Glass of up to 600 kg hangs from a yoke that swings on an upright 30 mm pin, and this is the yoke's lower plate. On one side it joins an upright disc, 230 mm across, whose face is 90 mm from the pin's axis.

At the pin it holds a composite bush, 34 mm outside and 14 mm long, whose 42 mm flange rests on a fixed lug below. The load presses the plate along its own plane with about 19 kN, and the whole weight of 6.6 kN may rest on this one flange. The fixed carrier stands 126 mm from the axis on the far side, and the yoke swings 90.5 degrees each way. Sites are dusty; 200 a year.

The upright load decides the thickness. If this plate alone carries 6.6 kN, the weld at the disc sees 6.6 kN x 90 mm = 594 N m. On a section 170 mm wide and 16 mm thick that is 82 MPa, comfortable for S355. The same 16 mm houses the whole length of the bush. The 19 kN in the plane hardly matters, at 9 MPa beside the bore.

The plate is laser-cut and welded to the disc. Its straight edge is 170 mm long, which gives a long weld and still fits on the disc. The other end is rounded to 85 mm about the pin, so it stays 40 mm clear of the carrier at any swing. The 34 mm bore is reamed in line after welding, because the heat would pull it out of true.

The part in FreeCAD (millimetres):

```python
"""Lower yoke."""

import FreeCAD as App
import Part
from FreeCAD import Vector

YOKE_T = 16
YOKE_R = 85
YOKE_L = 90
SWING_BUSH = (34, 14, 42, 2)


def yoke_plate():
    sides = Part.makePolygon([
        Vector(0, YOKE_R, 0),
        Vector(-YOKE_L, YOKE_R, 0),
        Vector(-YOKE_L, -YOKE_R, 0),
        Vector(0, -YOKE_R, 0),
    ])
    nose = Part.Arc(Vector(0, -YOKE_R, 0), Vector(YOKE_R, 0, 0), Vector(0, YOKE_R, 0)).toShape()
    plate = Part.Face(Part.Wire(sides.Edges + [nose])).extrude(Vector(0, 0, YOKE_T))
    return plate.cut(Part.makeCylinder(SWING_BUSH[0] / 2, YOKE_T + 2, Vector(0, 0, -1)))


result = yoke_plate()
Part.show(result)
```
